A stretched neoprene strip runs along the back of a finger or thumb to open it. This part goes between strip and finger and keeps the strip from pressing on a narrow line.

- Strip: flat across, 21.8 mm wide, fixed to the part's upper side. Two lengths of it meet end to end over the part, which is sewn to both: on the fingers 2 to 4 mm from the part's wrist end, on the thumb near its middle.
- Finger: its back is round, with a radius of about 8.5 mm, and the part rests on it.
- On three fingers, two elastic bands end under the strip, with 30 to 35 mm between the bands' middles, and the part must reach both to be fixed to them. On the thumb it is fixed to one band, 17 mm from the part's middle.
- Load: the strip pulls 20 N and turns through about 90 degrees over this bone in a fist, so it presses with 2 × 20 × sin 45° = 28 N.
- Worn on bare skin, with movement.
- 80 a year.

A flat strip on a round finger touches along its crown only. The saddle is neoprene 3 mm thick, soft enough to close round the finger under load, with a nylon face.

It is set to a middle radius of 18 mm over 64 degrees, a shape between the flat strip and the 8.5 mm finger. Its edges drop 2.7 mm and start the wrap, and the foam does the rest. Once it has closed, its middle radius is 10 mm, so its 20.1 mm wrap 115 degrees of the finger and bear on 2 × 8.5 × sin 57.5° = 14.3 mm of the finger's width. 28 N over 36 by 14.3 mm averages 0.054 MPa.

The length of 36 mm reaches the middle of both bands even where they are 35 mm apart. The width of 20 mm stays within the strip. On the fingers the part laps the strip's wrist-side length by only 2 to 4 mm, too little for its stitches to carry the 20 N alone. So the strip's two lengths are first glued and blind-stitched edge to edge, and the part backs that seam.

The blank is a plain rectangle, so it is cut from sheet with a knife along a steel rule and then set to its curve. It is not laser-cut: neoprene contains chlorine, and the fumes would carry hydrogen chloride.

The part in CadQuery (millimetres):

```python
"""Long saddle. Its length lies along y. The origin is at the middle of one long edge, halfway through the thickness; the part is level there and curls down toward +x, so it is drawn tipped by 32 degrees. The outer, convex face is the upper side."""

import cadquery as cq

SADDLE_T, SADDLE_R, SADDLE_ARC, SADDLE_L = 3, 18, 64, {"Long": 36, "Short": 20}
size = "Long"

result = (
    cq.Workplane("YZ")
    .rect(SADDLE_L[size], SADDLE_T)
    .revolve(SADDLE_ARC, (0, -SADDLE_R, 0), (1, -SADDLE_R, 0))
)
```
